A yellow and white reception robot for children needs a friendly ear on the left of its head, one for each of five robots a year, which can be made out across a hall. The head shell is 3 mm thick and curved both ways; 176 mm left of the robot's centre and 20 mm ahead of it, its surface is 1,324 mm above the floor, slopes down outward by about 11°, and has an upright hole of 20.4 mm there. The whole robot may be at most 1,550 mm high, and a child may pull the ear's tip sideways with 70 N.

The ear is a free shape on a doubly curved surface, so I print it in PA12 and paint it yellow.

It is a stack of ovals, about 80 mm wide where it leaves the head and narrowing to a blunt tip 76 mm higher. That puts the robot's top at 1,400 mm. The underside is cut to the head's own surface with 0.2 mm for glue, so it sits without a visible gap.

A 20 mm peg enters the head's hole and places the ear while the glue sets. Since the hole is round, the curved seat sets its direction.

The inside is hollow, with a wall of roughly 4 mm at the sides, 9 mm at the tip and a solid floor of about 6 to 20 mm over the sloping head. A 14 mm bore through the peg opens the hollow, so that loose powder can come out. A pull of 70 N at 76 mm is 5.3 N m, which loads the glued oval with only about 0.2 MPa.

The model, in build123d:

```python
"""Left ear."""

import math
from bisect import bisect
from functools import cache
from itertools import accumulate
from build123d import *

BOND = 0.2
DRAFT = 0.03
HEAD_Z, HEAD_Y, HEAD_HALF = 1233, -70, (341, 107)
FACE_DEPTH, FACE_FULL, SKULL_DEPTH, SKULL_FULL = 85, 4.5, 255, 2.6
EAR_Y, EAR_ROWS = -20, [(1305, 174, 44, 30), (1335, 176, 40, 27), (1362, 179, 32, 22), (1383, 180, 22, 15), (1395, 181, 12, 9), (1400, 181, 3, 2)]  # height, x, half width, half depth


def rounds(points, d, start, end, plane=Plane.XY, mode=Mode.ADD):
    """Round bosses on a plane, from start to end along its normal."""
    with BuildSketch(plane.offset(start)) as s:
        with Locations(*points):
            Circle(d / 2)
    extrude(s.sketch, end - start, dir=plane.z_dir, mode=mode)


def holes(points, d, start, end, plane=Plane.XY):
    rounds(points, d, start, end, plane, Mode.SUBTRACT)


def row_at(rows, s):
    """The sizes at s, on curves through the rows that never overshoot them."""
    k = min(max(bisect([r[0] for r in rows], s) - 1, 0), len(rows) - 2)
    rate = lambda j: [(v - u) / (rows[j + 1][0] - rows[j][0]) for u, v in zip(rows[j], rows[j + 1])]
    slope = lambda j: rate(0) if j == 0 else rate(j - 1) if j == len(rows) - 1 else [2 * p * q / (p + q) if p * q > 0 else 0 for p, q in zip(rate(j - 1), rate(j))]
    h = rows[k + 1][0] - rows[k][0]
    t = (s - rows[k][0]) / h
    return [(1 + 2 * t) * (1 - t) ** 2 * a + t * (1 - t) ** 2 * h * p + t * t * (3 - 2 * t) * b + t * t * (t - 1) * h * q
            for a, b, p, q in zip(rows[k], rows[k + 1], slope(k), slope(k + 1))][1:]


def normal_of(point, level, turn):
    return (point(level, turn + 0.2) - point(level, turn - 0.2)).cross(point(level + 0.2, turn) - point(level - 0.2, turn)).normalized()


@cache
def even_levels(point, first, last, count, turns):
    """Levels at which the sections lie evenly far apart: a loft through uneven sections bulges."""
    fine = [first + (last - first) * k / 120 for k in range(121)]
    rings = [[point(level, t) for t in turns[::3]] for level in fine]
    run = [0, *accumulate(math.sqrt(sum((q - p).length ** 2 for p, q in zip(a, b))) for a, b in zip(rings, rings[1:]))]
    spots = [(min(bisect(run, s := run[-1] * k / (count - 1)), 120), s) for k in range(count)]
    return [fine[i - 1] + (fine[i] - fine[i - 1]) * (s - run[i - 1]) / (run[i] - run[i - 1]) for i, s in spots]


def sculpted(point, levels, turns, wall=0, closed=False, along=Vector(0, 0, 1), through=None):
    """A loft through sections of the surface point(level, turn), or of the surface that lies wall under it. Open sections close straight, or through a corner."""
    sections, levels = [], even_levels(point, *levels, tuple(turns))
    for level in levels:
        ring = [point(level, t) - normal_of(point, level, t) * wall for t in turns]
        mean = sum(p.dot(along) for p in ring) / len(ring)
        if level in (levels[0], levels[-1]):
            ring = [p + along * (mean - p.dot(along)) for p in ring]
        curve = Edge.make_spline(ring, periodic=closed, parameters=list(range(len(ring) + closed)))
        back = [] if closed else [ring[-1], *([Vector(*through, mean)] if through else []), ring[0]]
        sections.append(Wire([curve, *(Edge.make_line(a, b) for a, b in zip(back, back[1:]))]))
    return Solid.make_loft(sections)


def oval_loft(rows, wall=0, count=14):
    """A loft along z through ellipses (z, x, half length, half width), or the room that lies wall inside it."""
    def point(k, turn):
        z, x, a, b = row_at([(i, *r) for i, r in enumerate(rows)], k)
        return Vector(x + a * math.cos(math.radians(turn)), b * math.sin(math.radians(turn)), z)
    return sculpted(point, (0, len(rows) - 1, count), range(50, 410, 20), wall, True)


def head_point(level, turn):
    """Level runs from the middle of the face (-90) over the widest section (0) to the back of the head (90)."""
    depth, n = (FACE_DEPTH, FACE_FULL) if level < 0 else (SKULL_DEPTH, SKULL_FULL)
    c, s = math.cos(math.radians(level)), math.sin(math.radians(level))
    k = (c ** n + abs(s) ** n) ** (-1 / n)
    y, r = depth * k * s, k * c
    a, b = (r * (h + 1.5 * DRAFT * (y if level < 0 else 0)) for h in HEAD_HALF)
    return Vector(a * math.cos(math.radians(turn)), HEAD_Y + y, HEAD_Z - b * math.sin(math.radians(turn)))


@cache
def skull(wall=0):
    return sculpted(head_point, (0, 84, 14), range(0, 360, 12), wall, True, Vector(0, 1, 0))


@cache
def make_left_ear():
    with BuildPart() as p:
        add(Pos(0, EAR_Y) * oval_loft(EAR_ROWS, count=20))
        add(skull(-BOND), mode=Mode.SUBTRACT)
        rounds([(EAR_ROWS[1][1], EAR_Y)], 20, 1314, 1335)
        add(Pos(0, EAR_Y) * oval_loft([(1336, 176, 36, 23), (1362, 179, 28, 18), (1381, 180, 19, 12), (1391, 181, 10, 7)], count=8), mode=Mode.SUBTRACT)
        holes([(EAR_ROWS[1][1], EAR_Y)], 14, 1314, 1340)
    return p.part


def point(frame, *at):
    return [round(v, 3) for v in (frame * Pos(*at)).position]


result = make_left_ear()
```
